At the undriven end of an 800 mm flail rotor a short journal links the rotor's hub to its bearing. Distances run outward from the rotor's middle: the hub is bored 30 mm from 344 to 416 with an 8 mm keyway through it and a set screw at 410; the flange bearing, also 30 mm, lies from 426 to 464; and a closed cap leaves room up to 477. The rotor turns at 2,570 rpm, and if a flail is lost the bearing end sees 1.3 kN going round with it; only the bearing's drag has to be carried as torque. It works close to wet, winding grass, and 300 a year are wanted.

The journal is a short cantilever from the hub. From the hub's end to the bearing's middle is 29 mm, so 1,300 × 0.029 = 38 N m, or 14 MPa in a 30 mm shaft. Strength isn't the problem; fretting in the hub is.

I therefore use the hub's whole bore: the stub runs from 344 to 466, with 72 mm of its 122 mm inside. Retaining compound fills the 0.01 mm play. One keyway, 32 mm long at 380, stops it from creeping round if the compound lets go.

Both bores are 30 mm, so it needs no shoulder. It is sawn from bright C45 bar and ground to 30 h7 over the whole length, measured over the phosphate, with one milled keyway. The bearing sets that size: at 2,570 rpm its seat should be h7, 29.979 to 30.000 mm. A stub of 29.96 mm would do for the hub, where compound fills the play, but it is 0.019 mm under the lower limit and would fret in the bearing too. I draw it at 29.99 mm, the middle of the tolerance. The outer end passes the bearing by 2 mm and stays 11 mm short of the cap. Nothing is fixed to that end, so it isn't tapped. Phosphate and oil protect it; the 72 mm that goes into the hub is degreased before the compound is put on.

The part in CadQuery (millimetres):

```python
"""Idle stub."""

import cadquery as cq

ROTOR_SHAFT_D = 30
KEY_W = 8
KEY_H = 7
KEY_DEPTH = 4
KEY_L = 32
SLIP = 0.01  # to the middle of 30 h7, the bearing's seat, measured over the phosphate
PULLEY_Y = 496
DRUM_L = 800
HUB_L = 56
IDLE_STUB_Y = (DRUM_L / 2 - HUB_L, 466)
ROTOR_KEY_Y = (DRUM_L / 2 - 20, PULLEY_Y - 2)


def key(length):
    """It lies along z, with its underside on x = 0."""
    return cq.Workplane("YZ").slot2D(length, KEY_W, 90).extrude(KEY_H)


d = ROTOR_SHAFT_D
ends = IDLE_STUB_Y
middle = ROTOR_KEY_Y[0]

result = (
    cq.Workplane("XY", origin=(0, 0, ends[0]))
    .circle((d - SLIP) / 2)
    .extrude(ends[1] - ends[0])
    .cut(key(KEY_L).translate((d / 2 - KEY_DEPTH, 0, middle)))
)
```
